Needed: the sheet from which a servo motor's rotor core, 100 mm long, is stacked. We use four million a year for 20,000 motors.

The core sits on a shaft of 36.04 mm (±0.006) with one straight keyway, 5 mm wide, whose floor is 15.7 mm from the axis. It carries sixteen bonded magnet tiles in two rows of eight, each row 49 mm long. The tiles' inner faces lie at radius 31.03. Neighbouring tiles stand 1.8 mm apart, and their edges are 1.7 mm high.

To cut cogging, the second row must stand 7.5° round from the first. The keyway runs straight through both rows, and we want to pay for one die only. The tiles must find their places without a jig.

Peak torque is 25 N m, at up to 1,500 rpm.

One die has to give both rows, so the offset is built into the sheet. Its poles stand 3.75° to one side of the driving tab. Half of the stack is turned over, which puts them 3.75° to the other side: 7.5° in all.

The sheet is 0.5 mm M400-50A, stamped in a progressive die from strip with bonding varnish. It is 62 mm across, which leaves 0.03 mm for the magnets' adhesive. Eight ridges, 1.5 mm wide, fill the 1.8 mm between tiles with 0.15 mm of play a side. They rise 1.2 mm and so stay below the tiles' edges.

The bore is 36 mm, from -0.04 to +0.03, so even the widest is just tight on the shaft. The tab is 4.8 mm wide and 2 mm high; it clears the keyway by 0.1 mm a side and 0.3 mm at the floor. Four 4 mm holes lie symmetrically about it.

The part in CadQuery (millimetres):

```python
"""Rotor lamination. The poles stand half the skew off the tab, so a stack that is turned over gives the second row."""

import cadquery as cq

SHEET = 0.5
POLES = 8
CORE_D = 62
CORE_BORE = 36
SKEW = 7.5
RIDGE_W, RIDGE_H, CORE_HOLE, CORE_HOLE_R = 1.5, 1.2, 4, 24.5
TAB_W = 4.8
TAB_H = 2

ridges = (
    cq.Workplane("XY")
    .polarArray(CORE_D / 2, (SKEW + 360 / POLES) / 2, 360, POLES)
    .rect(2 * RIDGE_H, RIDGE_W)
    .extrude(SHEET)
    .edges("|Z")
    .fillet(0.3)
)

tab = (
    cq.Workplane("XY")
    .center(CORE_BORE / 2, 0)
    .rect(2 * TAB_H, TAB_W)
    .extrude(SHEET)
    .edges("|Z")
    .fillet(0.5)
)

lamination = (
    cq.Workplane("XY")
    .circle(CORE_D / 2)
    .circle(CORE_BORE / 2)
    .polarArray(CORE_HOLE_R, 45, 360, 4)
    .circle(CORE_HOLE / 2)
    .extrude(SHEET)
    .union(ridges)
    .union(tab)
)

result = lamination
```
